A gear that turns loose on a truck's main shaft rests on 52 of these rolling elements, in two rows. Each runs between a 75 h5 journal and a concentric 83 G6 bore, both ground and at least 58 HRC. It sits in a cage pocket 4.15 mm wide and 13.0 mm long, centred on the element's own middle, and needs at least 0.2 mm of end play. The worst load comes at standstill: 45 kN on the gear puts about 5 × 45 / 52 = 4.3 kN on one element, and the gear may tilt slightly. Otherwise it spins lightly loaded in gear oil at up to 140 °C. With 100,000 bearings a year, 5.2 million are needed.

The raceways leave (83 - 75) / 2 = 4 mm for the diameter. A length of 12.8 mm, with its 0.2 mm tolerance all below size, keeps 0.2 to 0.4 mm of end play, so the ends need no grinding.

If only the straight middle 9.8 mm carries the 4.3 kN, the line load is 440 N/mm and the contact pressure on the journal about 2,900 MPa. That is under the 4,000 MPa on which static ratings rest, but it calls for 100Cr6 hardened through.

A tilted gear would load the ends hardest, so the radius eases by 0.01 mm over the last 1.5 mm, and the edges are rounded to 0.3 mm. A plain cylinder without shoulders suits the quantity: cropped from wire, squared in a die, hardened, tumbled and ground centreless. Sorting into 0.002 mm groups lets the rollers of one bearing share the load.

The part in CadQuery (millimetres):

```python
"""Roller."""

import cadquery as cq

JOURNAL_D = 75
BORE_D = 83
ROLLER_D = (BORE_D - JOURNAL_D) / 2  # ISO 3096 grade 2: superfinished, and all 52 from one gauge group, 0 to 0.002 under
ROLLER_L = 12.8
ROLLER_EDGE = 0.3  # radius
END_RELIEF = 0.01  # the radius falls by this toward each end, against edge load
END_RELIEF_L = 1.5


def roller_flank():
    """The running face as (radius, along)."""
    half = [(ROLLER_D / 2, ROLLER_L / 2 - END_RELIEF_L), (ROLLER_D / 2 - END_RELIEF, ROLLER_L / 2)]
    return [(r, -z) for r, z in reversed(half)] + half


roller = (
    cq.Workplane("XZ")
    .polyline([(0, -ROLLER_L / 2), *roller_flank(), (0, ROLLER_L / 2)])
    .close()
    .revolve(360, (0, 0), (0, 1))
    .faces("|Z")
    .edges()
    .fillet(ROLLER_EDGE)
)

result = roller
```
